- Upright web of a rebar robot's side unit. One part serves both sides: 120 a year, outdoors.
- Datum: inner face, mid-length, decks' top; (y, z) in mm.
- Decks: M5 at y 190, 242 and −190, 17 outward.
- Lift stand, 16 wide, outside: M5 at y −242, z 31, 76, 121; couple 45 N m in the plate's plane.
- Travel motor, outside: axis (205, 62), pilot 34, four M6 on 94; belt pull 380 N, 11.5 inward of the datum face.
- Idler: M8 at (148, 36), adjusting ±14 upright.
- Belt guard: M4 at (185, 117), (235, 117).
- Latch: M5 at (42, 101), (42, 145). Its lever, 3 x 18, passes at (70, 137), pivots 21 outward and must stop at 12°.
- M16 sockets: (−125, 201), (115, 201).
- Shell roof: underside z 296; M5 at y ±150, 23 outward.
- Swinging parts need y −20 to 28 below z 65, and y −115 to −81 from z 42 to 80.

Nearly everything here bolts to one upright plane, so the part is one 3 mm sheet of 5052, laser cut, with feet and tabs folded outward. A welded frame would need a jig and machining afterwards.

The front foot takes two screws. The rear one takes one and stops at y −230, short of the lift stand, which ties plate and deck together there. Two tabs 30 wide reach up to the shell's roof and hold clinch nuts.

The tool needs a notch open at the bottom, from y −24 to 32. Above it 137 mm of height remain, so the lift's 45 N m gives 45,000 / (3 x 137² / 6) = 5 MPa. The lift motor gets a closed window, and two larger windows save weight.

The idler's slot is 8.4 wide and gives 28 mm of adjustment. The latch slot is 7 wide, and its top edge stops the lever at 12°. The right-hand plate leaves its motor holes empty, which is cheaper than a second part.

CAD program (build123d, mm):

```python
"""Side plate. The decks' top, the brief's zero for height, is at z = 139 here.

The inner face is drawn at x = 0, with -x outward; the x constants count from the robot's middle, 97 further in.
"""

import math
from build123d import *

THICK = 3
CLEAR = {3: 3.4, 4: 4.5, 5: 5.5, 6: 6.6, 8: 8.4}  # ISO 273 clearance holes
CLINCH_HOLE = {4: 5.4, 5: 6.4}
CUT = Mode.SUBTRACT
SHELL_WALL = 3
ROOF_Z = 438
ROOF_SCREWS = [(-120, -150), (-120, 150)]
BAR = 20
CROSS_Z = 165
GUIDE_H = 16
SMALL_HOLE = 16.2
SIDE_SOCKETS = {"lift": (-125, 340), "travel": (115, 340)}
DECK_Z = CROSS_Z - BAR / 2 - GUIDE_H  # top face
SIDE_X, SIDE_Y, SIDE_Z, SIDE_R = -97, 258, (150, 355), 4  # inner face, and the radius of its bends
FOOT_Y, FOOT_X, TAB_W, TAB_X = 175, -126, 30, -134
REAR_FOOT_Y = 230  # the rear foot stops short of the swing stand
DECK_SCREWS_Y, FOOT_SCREW_X = (190, 242), -114
SIDE_WINDOWS = [((-222, -140), (178, 318)), ((90, 236), (272, 322))]  # they lighten it, behind the shell
TOOL_NOTCH, MOTOR_WINDOW = ((-24, 32), 218), ((-120, -76), (176, 224))  # in the side plate, for tool and lift motor as they float inward
MOTOR_AT = (205, 201)
MOTOR_PCD = 94
MOTOR_PILOT = 34
IDLER_AT = (148, 175)
IDLER_SLOT = 28
GUARD_SCREWS = [(y, 256) for y in (185, 235)]
LATCH_Y, LATCH_Z, LATCH_X, LATCH_SWING = 70, 276, -118, 12
LEVER_H = 18
LEVER_STOP_Z = LATCH_Z + LEVER_H / 2 / math.cos(math.radians(LATCH_SWING)) + (SIDE_X - LATCH_X) * math.tan(math.radians(LATCH_SWING))
LATCH_SCREWS = [(42, 240), (42, 284)]
SWING_AT = (-140, -DECK_SCREWS_Y[1])
STAND_SIDE_SCREWS = [(SWING_AT[1], z) for z in (170, 215, 260)]


def at_x(x):
    """Sketch in y, z; depth along +x."""
    return Plane.YZ.offset(x)


def at_y(y):
    """Sketch in x, z; depth along -y."""
    return Plane.XZ.offset(-y)


def at_z(z):
    return Plane.XY.offset(z)


def outline(points):
    """A face through corners (u, v), or (u, v, radius) where they are rounded."""
    corners, edges = [], []
    for before, here, after in zip([points[-1], *points], points, [*points[1:], points[0]]):
        p, r = Vector(*here[:2]), here[2] if len(here) > 2 else 0
        a, b = (Vector(*before[:2]) - p).normalized(), (Vector(*after[:2]) - p).normalized()
        half = math.radians(a.get_angle(b)) / 2
        corners.append((p + a * (r / math.tan(half)), p + (a + b).normalized() * (r / math.sin(half) - r), p + b * (r / math.tan(half))) if r else (p, p, p))
    for (a, middle, b), (c, _, _) in zip(corners, [*corners[1:], corners[0]]):
        if (a - b).length > 1e-6:
            edges.append(Edge.make_three_point_arc(a, middle, b))
        if (b - c).length > 1e-6:
            edges.append(Edge.make_line(b, c))
    return Face(Wire(edges))


def oblong(u, v, r=0):
    """Corners of a rectangle over two spans; a single number is a size about 0."""
    (u0, u1), (v0, v1) = [s if isinstance(s, tuple) else (-s / 2, s / 2) for s in (u, v)]
    return [(u0, v0, r), (u1, v0, r), (u1, v1, r), (u0, v1, r)]


def about(middle, size):
    return (middle - size / 2, middle + size / 2)


def circle_of(count, d, start=0):
    return [(d / 2 * math.cos(a), d / 2 * math.sin(a)) for a in (math.radians(start + k * 360 / count) for k in range(count))]


def bent(line, t, r=None):
    """Corners of the section of a bent sheet, from its middle line; r is the inside radius."""
    r, points = r or t, [Vector(*p) for p in line]
    ways = [(b - a).normalized() for a, b in zip(points, points[1:])]
    sides = {1: [], -1: []}
    for p, a, b in zip(points, [ways[0], *ways], [*ways, ways[-1]]):
        left, turn = Vector(-a.Y - b.Y, a.X + b.X) / (1 + a.dot(b)), a.cross(b).Z
        for side, corners in sides.items():
            q = p + left * (side * t / 2)
            corners.append((q.X, q.Y, 0 if abs(turn) < 1e-9 else r if turn * side > 0 else r + t))
    return sides[1] + sides[-1][::-1]


def prism(plane, points, depth, mode=Mode.ADD):
    extrude(plane * outline(points), abs(depth), dir=plane.z_dir * math.copysign(1, depth), mode=mode)


def pegs(d, plane, points, depth, mode=Mode.ADD):
    discs = [plane * Face(Wire.make_circle(d / 2, Plane((*p, 0)))) for p in points]
    extrude(discs, abs(depth), dir=plane.z_dir * math.copysign(1, depth), mode=mode)


def holes(d, plane, points, depth):
    pegs(d, plane, points, depth, CUT)


MOTOR_SCREWS = [(MOTOR_AT[0] + a, MOTOR_AT[1] + b) for a, b in circle_of(4, MOTOR_PCD, 45)]
FOOT_SCREWS = {1: [(FOOT_SCREW_X, y) for y in DECK_SCREWS_Y], -1: [(FOOT_SCREW_X, -DECK_SCREWS_Y[0])]}  # by end

x, web, foot, lip = -THICK / 2, at_x(0), DECK_Z + THICK / 2, ROOF_Z - SHELL_WALL - THICK / 2
(low, top), heel = SIDE_Z, DECK_Z + THICK + SIDE_R
end = [(FOOT_Y, low, 3), (FOOT_Y, heel), (SIDE_Y, heel), (SIDE_Y, top, 10)]
(rear, front), high = TOOL_NOTCH
with BuildPart() as plate:
    prism(web, end + [(-p[0], *p[1:]) for p in end[::-1]] + [(rear, low, 3), (rear, high, 20), (front, high, 20), (front, low, 3)], -THICK)
    for window in (MOTOR_WINDOW, *SIDE_WINDOWS):
        prism(web, oblong(*window, 12), -THICK, CUT)
    for y, length in ((SIDE_Y, SIDE_Y - FOOT_Y), (-FOOT_Y, REAR_FOOT_Y - FOOT_Y)):
        prism(at_y(y), bent([(FOOT_X - SIDE_X, foot), (x, foot), (x, low)], THICK, SIDE_R), length)
    for _, y in ROOF_SCREWS:
        prism(at_y(y + TAB_W / 2), bent([(x, top), (x, lip), (TAB_X - SIDE_X, lip)], THICK, SIDE_R), TAB_W)
    holes(CLEAR[5], at_z(DECK_Z), [(u - SIDE_X, y) for u, y in FOOT_SCREWS[1] + FOOT_SCREWS[-1]], THICK)
    holes(CLINCH_HOLE[5], at_z(ROOF_Z), [(u - SIDE_X, y) for u, y in ROOF_SCREWS], -8)
    holes(CLINCH_HOLE[4], web, GUARD_SCREWS, -THICK)
    holes(CLEAR[5], web, STAND_SIDE_SCREWS + LATCH_SCREWS, -THICK)
    holes(CLEAR[6], web, MOTOR_SCREWS, -THICK)
    holes(MOTOR_PILOT + 0.4, web, [MOTOR_AT], -THICK)
    holes(SMALL_HOLE, web, SIDE_SOCKETS.values(), -THICK)
    prism(web, oblong(about(IDLER_AT[0], CLEAR[8]), about(IDLER_AT[1], CLEAR[8] + IDLER_SLOT), CLEAR[8] / 2), -THICK, CUT)
    prism(web, oblong(about(LATCH_Y, 7), (LATCH_Z - 14, LEVER_STOP_Z), 1), -THICK, CUT)

result = plate.part
```
